A switch is tripped by a push button on a steel rod. The rod needs a guide that also seats the return spring and ends the stroke. Distances are from the front face of the mechanism's steel plate, on which the guide stands.

- Rod: 9.9 mm across, through a 10.2 mm hole in the plate.
- Button: 23 × 24 mm outside and hollow, 19 × 20 mm inside, with cross ribs that end flush with its rear edge. Its rear edge stands at 34 mm and must stop after 10 mm of travel.
- Spring: 13.5 mm outside, 37 mm long when free, 0.87 N/mm. It bears on the button's ribs and should push with 5 N at rest.
- To the left, a nut ends 14.7 mm from the rod's axis. Above and below there is room.
- A thumb presses with about 50 N, and a harder push must end on the guide.
- It must slide without grease, in air that sometimes condenses. 800 a year.

Acetal slides dry on steel and does not rust, so one moulding can be guide, spring cup and stop. It is a plain tube on a foot, and a two-part mould that opens along the rod makes it without slides.

The tube is 24 mm high. The button's edge starts at 34, so it lands on the tube's rim after 10 mm. The tube is 22 mm across at its foot, which keeps it 3.7 mm from the nut. Inside it is 16 mm at the mouth and 15.3 at the floor, so the spring stands in it with about 0.9 mm a side. Draft is 0.6° outside and 1° inside.

The floor is 3 mm thick. This leaves the spring 31 mm: (37 - 31) × 0.87 = 5 N. A 10.2 mm hole in it guides the rod in line with the plate's hole.

The foot is 12 mm wide and reaches up and down, because ears to the side would meet the nut. Two M4 screws hold it, 20 mm above and below the rod.

The part in CadQuery (millimetres):

```python
"""Button guide."""

import cadquery as cq

DRAFT = 1
GUIDE_T = 3
GUIDE_L = 24
GUIDE_D = 22
GUIDE_SCREW = 20

guide = (
    cq.Workplane("XY")
    .slot2D(2 * GUIDE_SCREW + 12, 12, 90)
    .extrude(GUIDE_T)
    .union(cq.Workplane("XY").circle(GUIDE_D / 2).extrude(GUIDE_L, taper=0.6))
    .faces(">Z")
    .workplane(origin=(0, 0, GUIDE_L))
    .circle(16 / 2)
    .cutBlind(-(GUIDE_L - GUIDE_T), taper=DRAFT)
    .faces("<Z")
    .workplane(origin=(0, 0, 0))
    .hole(10.2)
    .faces("<Z")
    .workplane(origin=(0, 0, 0))
    .pushPoints([(0, -GUIDE_SCREW), (0, GUIDE_SCREW)])
    .hole(4.5)
)

result = guide
```
